Where an 8 mm power lead leaves a plastic cable box on a motor, water must stay out (IP67). x = 0 is the foot of the box's outer face, negative inward; z = 0 is the motor's top face.

- The lead's axis is at z = 5.7.
- The box's wall is 2.2 mm thick at its foot. Going up, its outer face leans inward by 3 degrees and its inner face by 2. Its opening is an arch 9.8 mm wide, round about the lead's axis and open down to the motor, its flanks spreading by 1 degree.
- The box drops over the lead from above, so the seal must already be in place on the lead.
- A rib inside the box starts at x = −4.6. The roof is at z = 11.2 and the side walls are 17.6 mm apart.
- Below lies a rubber pad, pressed to 1.15 mm thickness by the box.
- Another part takes pull on the lead.
- Oil and water outside; 20,000 needed yearly.

The grommet has to seal against three things: jacket, arch and pad. NBR stands the oil, and a moulding pressed along the lead's axis gives the shape in one piece.

The nose follows the arch but is 10.02 mm wide, and the bore is 7.78 mm for the 8 mm jacket. Its wall is therefore 1.12 mm free and 0.9 mm fitted, a squeeze of 20 % over the curve. The nose ends at x = −0.6, which keeps it, while free, inside the leaning face up to the top of the arch, where 0.04 mm is left. Fitted, the squeeze can lengthen it by up to 0.5 mm, so at the top of the arch the rubber may stand some 0.4 mm proud of the face, which does the seal no harm.

The foot lies at z = 0.98, 0.17 mm under the pressed pad's surface, so rubber bears on rubber across the open end of the arch.

A flange 13 mm wide and 2.2 mm thick stands behind the wall, in the gap between wall and rib. The gap narrows from 2.4 mm at the foot to 2.0 mm under the roof, so the closed box nips the flange's top by 0.2 mm. It can't be drawn out or pushed in. Its top at z = 11.1 leaves 0.1 mm to the roof, so the box can close fully.

The part in build123d (millimetres):

```python
"""Power grommet."""

import math
from build123d import *

BOX_WALL = 2.2
BOX_TOP = 1.6
PAD_GAP = 1.15
POWER_BOX_H = 12.8
POWER_D = 8
POWER_Z = 5.7
POWER_ARCH = 9.8
POWER_GROMMET_W = 13
GROMMET_RECESS, GROMMET_T, GROMMET_SQUEEZE = 0.6, 2.4, 0.22  # the nose's wall is squeezed 20 % between arch and jacket
ANCHOR_PLAY = 0.1


def tan(angle):
    return math.tan(math.radians(angle))


def outline(points, plane=Plane.XY):
    """A polygon; a third number rounds that corner."""
    area = sum(a[0] * b[1] - b[0] * a[1] for a, b in zip(points, [*points[1:], points[0]]))
    with BuildSketch() as sketch:
        Polygon(*[p[:2] for p in (points if area > 0 else points[::-1])], align=None)
        for p in points:
            if len(p) > 2:
                fillet(sketch.vertices().sort_by_distance((*p[:2], 0))[0], p[2])
    return plane * sketch.sketch


def arch(x, y, z, width):
    """An opening across x: round over z, and open below."""
    with BuildSketch(Plane.YZ.offset(x)) as opening:
        with Locations((y, z)):
            Circle(width / 2)
            Trapezoid(width + 2 * z * tan(1), z, 89, align=(Align.CENTER, Align.MAX))
    return opening.sketch


level = POWER_Z
width = POWER_GROMMET_W
box_h = POWER_BOX_H
arch_w = POWER_ARCH
cable_d = POWER_D

top, foot = box_h - BOX_TOP - ANCHOR_PLAY, PAD_GAP - (level - cable_d / 2) / 10
with BuildPart() as block:
    extrude(arch(-GROMMET_RECESS, 0, level, arch_w + GROMMET_SQUEEZE), GROMMET_RECESS - BOX_WALL - 0.5)
    side = [(-width / 2, 0), (width / 2, 0), (width / 2, top, 1), (-width / 2, top, 1)]
    extrude(outline(side, Plane.YZ.offset(-BOX_WALL - GROMMET_T)), GROMMET_T - 0.2)
    split(bisect_by=Plane.XY.offset(foot))
    with BuildSketch(Plane.YZ):
        with Locations((0, level)):
            Circle((cable_d - GROMMET_SQUEEZE) / 2)
    extrude(amount=-BOX_WALL - GROMMET_T, mode=Mode.SUBTRACT)

result = block.part
```
